A robot's blade fuse block must stand upright at the rear of its deck, so that a technician can change fuses once the rear cover is off.

Origin: deck top, in the middle of the block's mounting face; y points to the rear, z up.
- Fuse block: 170 g, mounting flange 144 × 40 mm, centred at z 28, with its back on y 0. Two 4.5 mm holes at x ±66, z 41. It goes on and off from the rear.
- Deck: M4 threads at x ±45, y 16. It ends at y 47.
- The cover's inside is 63 mm above the deck.
- Pulling a fuse takes up to 50 N rearward, at z 28.
- Indoors, dry. 300 a year.

A simple angle does this: an upright behind the block and a foot on the deck. It is laser-cut from 2 mm DC01 steel, bent once and zinc-plated.

The foot points rearward, under the block, where the deck's threads lie. It ends at y 25, 9 mm past the screws. The block's underside is at z 8, so low screw heads fit beneath it; the foot is screwed down before the block goes on.

The upright is 148 mm wide, 2 mm more than the flange on each side, and 50 mm high. Two 5.4 mm holes take M4 clinch nuts from the front, so the block's screws need no spanner behind them.

A 50 N pull at 28 mm gives 1,400 N mm. Over 148 × 2²/6 = 99 mm³ that is 14 MPa, well within mild steel.

The part in build123d (millimetres):

```python
"""Fuse bracket. Holds the fuse block upright behind the rear cover."""

from build123d import *

wall = 3
cover_z0 = 268
lip_h = 7
deck_t = 5
bracket_t = 2
upper_z = cover_z0 - lip_h + wall + deck_t
foot_margin = 9
clearance = {3: 3.4, 4: 4.5, 5: 5.5, 6: 6.6, 8: 9}


def grid(dx, dy, x=0, y=0):
    """The corners of a rectangle, or a pair of points if one side is 0."""
    return sorted({(x + i * dx / 2, y + j * dy / 2) for i in (-1, 1) for j in (-1, 1)})


fuse_block_z = 297
fuse_block_w = 144
fuse_block_screws = grid(132, 0, y=-13)
fuse_foot_screws = grid(90, 0, y=16)
clinch = {3: (4.2, 6.3, 1.5), 4: (5.4, 7.9, 2), 5: (6.4, 8.7, 2)}  # self-clinching nuts: shank, body, height


def holes(*patterns, plane=Plane.XY):
    """A sketch of round holes; each pattern is a diameter and its points."""
    with BuildSketch(plane) as sketch:
        for d, points in patterns:
            with Locations(*points):
                Circle(d / 2)
    return sketch.sketch


def bent(path, t, plane, radii=None):
    """The section of a bent sheet from the corners of its middle line; inner radii are one thickness unless given."""
    with BuildLine() as line:
        Polyline(*path)
        for corner, r in zip(path[1:-1], radii or [t] * len(path)):
            fillet(line.vertices().sort_by_distance((*corner, 0))[0], r + t / 2)
    with BuildSketch(plane) as sketch:
        for edge in line.edges():
            sweep(edge.perpendicular_line(t, 0), edge)
    return sketch.sketch


def angle_bracket(width, height, upright_holes, foot_screws, face=0):
    """An upright with its front at y = face, and a foot that points back."""
    middle = face + bracket_t / 2
    with BuildPart() as part:
        extrude(bent([(middle, height), (middle, bracket_t / 2), (foot_screws[0][1] + foot_margin, bracket_t / 2)], bracket_t, Plane.YZ), width / 2, both=True)
        extrude(holes(*upright_holes, plane=Plane.XZ), 2 * bracket_t, both=True, mode=Mode.SUBTRACT)
        extrude(holes((clearance[4], foot_screws)), bracket_t, mode=Mode.SUBTRACT)
    return part.part


nuts = [(x, fuse_block_z - upper_z - y) for x, y in fuse_block_screws]

result = angle_bracket(fuse_block_w + 4, nuts[0][1] + foot_margin, [(clinch[4][0], nuts)], fuse_foot_screws, -bracket_t)
```
